A child's accordion lets its sound and air out through this front plate, which also keeps fingers off the valve levers. Take the middle of the leaning face's foot as datum. Four 2.2 mm screws go square into the face at x ±66, 62 mm up, and x ±75.3, 11.5 mm up. A soft edging wraps both sides and the top: it is 1.3 mm thick outside the plate, has a 2 mm groove, and its 0.8 mm back lip lies between plate and face. Its outside is 164.6 mm wide at the foot, 152.6 mm near the top, and ends 70.2 mm up. Behind, two 52 x 40 mm cloths are glued on, centred at x ±32.3, 35.5 mm up. Seven air ports of 157 mm² each breathe through it. Yearly need: 100,000.

The groove sets the thickness, so this is a flat 2 mm ABS plate, moulded in colour. Its outline follows the edging, 1.3 mm inside it, with slightly bowed sides and rounded upper corners. The gate sits on the top edge, where the edging hides it.

Eight openings form two butterflies, one in front of each cloth. Together they are about 1,300 mm², more than the 1,100 mm² of all seven ports, so the grille does not throttle the notes. Their corners are rounded by 0.8 mm.

The edging's lip holds the plate 0.8 mm off the case. A round pad of the same height behind each 2.4 mm screw hole fills that gap, so that tightening a screw doesn't bend the plate.

The model, in FreeCAD:

```python
"""Grille. x and y run from the datum, across and up the face; z = 0 is the plate's back, 0.8 mm off the face."""

import FreeCAD as App
import Part
from FreeCAD import Vector

SMALL = 2.2  # tapping screws
CLEAR = {SMALL: 2.4}
GRILLE_T, GRILLE_FOOT, GRILLE_TOP, GRILLE_R = 2, 1, 70.2, 7.5
GRILLE_SIDE = [(82.3, GRILLE_FOOT), (80.2, 35), (76.3, 68.4)]
GRILLE_SCREWS = [(-66, 62), (66, 62), (-75.3, 11.5), (75.3, 11.5)]
TRIM_WALL = 1.3
TRIM_BACK = 0.8
BUTTERFLY_X, WING_R = 32.3, 0.8
WINGS = [  # corners, then a point on the round tip, which runs from the last corner back to the first
    ([(13.2, 41.7), (5.1, 37.7), (2.7, 46.1), (7.5, 50.3)], (14, 49.5)),
    ([(21, 27.4), (15.2, 36.8), (5.2, 35.5), (5.2, 22.3), (16, 19.7)], (20.6, 21.8)),
]


def arc(start, middle, end):
    return Part.Arc(Vector(*start, 0), Vector(*middle, 0), Vector(*end, 0)).toShape()


def line(start, end):
    return Part.LineSegment(Vector(*start, 0), Vector(*end, 0)).toShape()


def rounded_plate(outline, corners, radius):
    """Extrude the outline and round its upright edges at the given corners."""
    plate = Part.Face(Part.Wire(outline)).extrude(Vector(0, 0, GRILLE_T))
    middles = [Vector(x, y, GRILLE_T / 2) for x, y in corners]
    edges = [
        e
        for e in plate.Edges
        if any(e.CenterOfMass.distanceToPoint(m) < 0.01 for m in middles)
    ]
    return plate.makeFillet(radius, edges)


def grille_plate(inset):
    foot, waist, corner = [(x - inset, up) for x, up in GRILLE_SIDE]
    corner = (corner[0], corner[1] - inset)
    left_foot, left_waist, left_corner = [(-x, y) for x, y in (foot, waist, corner)]
    outline = [
        arc(foot, waist, corner),
        arc(corner, (0, GRILLE_TOP - inset), left_corner),
        arc(left_corner, left_waist, left_foot),
        line(left_foot, foot),
    ]
    return rounded_plate(outline, [corner, left_corner], GRILLE_R - inset)


def wing(corners, tip):
    outline = [line(a, b) for a, b in zip(corners, corners[1:])]
    outline.append(arc(corners[-1], tip, corners[0]))
    return rounded_plate(outline, corners[1:-1], WING_R)


butterfly = []
for corners, tip in WINGS:
    half = wing(corners, tip)
    butterfly += [half, half.mirror(Vector(0, 0, 0), Vector(1, 0, 0))]
butterfly = Part.makeCompound(butterfly)

grille = grille_plate(TRIM_WALL)
for x in (-BUTTERFLY_X, BUTTERFLY_X):
    grille = grille.cut(butterfly.translated(Vector(x, 0, 0)))

# pads, as high as the trim's back lip
pads = [
    Part.makeCylinder(SMALL, TRIM_BACK, Vector(x, y, -TRIM_BACK))
    for x, y in GRILLE_SCREWS
]
holes = [
    Part.makeCylinder(CLEAR[SMALL] / 2, GRILLE_T + TRIM_BACK + 2, Vector(x, y, -TRIM_BACK - 1))
    for x, y in GRILLE_SCREWS
]
result = grille.fuse(pads).cut(holes)
Part.show(result)
```
